At the top of its stroke, a robot's tool shaft must be caught without damage. I need the piece on the shaft that meets the buffer.

The shaft is 25 mm in diameter. The buffer is a polyurethane tube above, 40 mm outside and 30 mm inside, and it pushes down with up to 4.1 kN. Under your part the shaft has a groove for a standard 25 × 1.2 mm circlip, which bears 6 kN if loaded close to the groove; its lugs reach 33 mm in diameter.

The part must not rattle or turn on the shaft. It is also the reference for a gauge block when the axis is zeroed. It is fitted last, from the tool's end, and grippers clamp right below, so the underside should be tidy. The shaft turns at up to 450 rpm. We need 150 a year.

The circlip carries the 4.1 kN, since a clamp alone would rely on friction. The collar therefore rests on the clip, and its clamp only stops play and turning.

It is turned from C45 steel, 53 mm in diameter and 16 mm high, so the 40 mm buffer lands fully on its face. A recess in the underside, 35 mm wide and 1.5 mm deep, swallows the 1.2 mm clip with its lugs. The bore's lower edge stays sharp there: a chamfer would load the clip further from its groove.

One slit, 2 mm wide, and a cross screw M5 close the collar on the shaft. The screw runs 17.5 mm from the axis, which leaves just over 2 mm of metal between its hole and the bore. Its head is sunk in a 10 mm counterbore, 3 mm below the face that the buffer strikes. The outer edges are chamfered by 1 mm and the part is blackened.

CAD program (FreeCAD, mm):

```python
"""Stop collar."""

import FreeCAD as App
import Part
from FreeCAD import Vector

CLEARANCE = {3: 3.4, 4: 4.5, 5: 5.5, 6: 6.6}
COUNTERBORE = {3: 6.5, 4: 7.5, 5: 10}
LEAD_IN = 0.5
QUILL_D = 25
COLLAR_D, COLLAR_H = 53, 16
COLLAR_SLIT, COLLAR_SCREW_X, COLLAR_SEAT = 2, 17.5, 8
COLLAR_RECESS, COLLAR_RECESS_H = 35, 1.5  # the collar sits on the circlip and hides it


def hole(place, diameter, depth):
    cylinder = Part.makeCylinder(diameter / 2, depth, Vector(0, 0, 0), Vector(0, 0, -1))
    return cylinder.transformed(place.toMatrix())


def half_section(outline):
    """A turned section from (diameter, z) corners; a third value is a chamfer."""
    corners = [Vector(p[0] / 2, 0, p[1]) for p in outline]
    points = []
    for i, p in enumerate(outline):
        corner = corners[i]
        if len(p) == 3:
            for neighbour in (corners[i - 1], corners[(i + 1) % len(corners)]):
                points.append(corner + (neighbour - corner).normalize() * p[2])
        else:
            points.append(corner)
    return Part.Face(Part.makePolygon(points + points[:1]))


def collar_section():
    """The bore's lower edge stays sharp, to bear on the circlip close to its groove."""
    return half_section([
        (QUILL_D, COLLAR_RECESS_H),
        (COLLAR_RECESS, COLLAR_RECESS_H),
        (COLLAR_RECESS, 0, LEAD_IN),
        (COLLAR_D, 0, 1),
        (COLLAR_D, COLLAR_H, 1),
        (QUILL_D, COLLAR_H, LEAD_IN),
    ])


COLLAR_SCREW = App.Placement(Vector(COLLAR_SCREW_X, -COLLAR_SEAT, COLLAR_H / 2), App.Rotation(Vector(1, 0, 0), 90))

collar = collar_section().revolve(Vector(0, 0, 0), Vector(0, 0, 1), 360)
collar = collar.cut(Part.makeBox(COLLAR_D, COLLAR_SLIT, COLLAR_H, Vector(0, -COLLAR_SLIT / 2, 0)))
collar = collar.cut(hole(COLLAR_SCREW * App.Placement(Vector(0, 0, COLLAR_D), App.Rotation()), COUNTERBORE[5], COLLAR_D))
collar = collar.cut(hole(COLLAR_SCREW, CLEARANCE[5], COLLAR_SEAT))
collar = collar.cut(hole(COLLAR_SCREW, 5, COLLAR_D))

result = collar.removeSplitter()
Part.show(result)
```
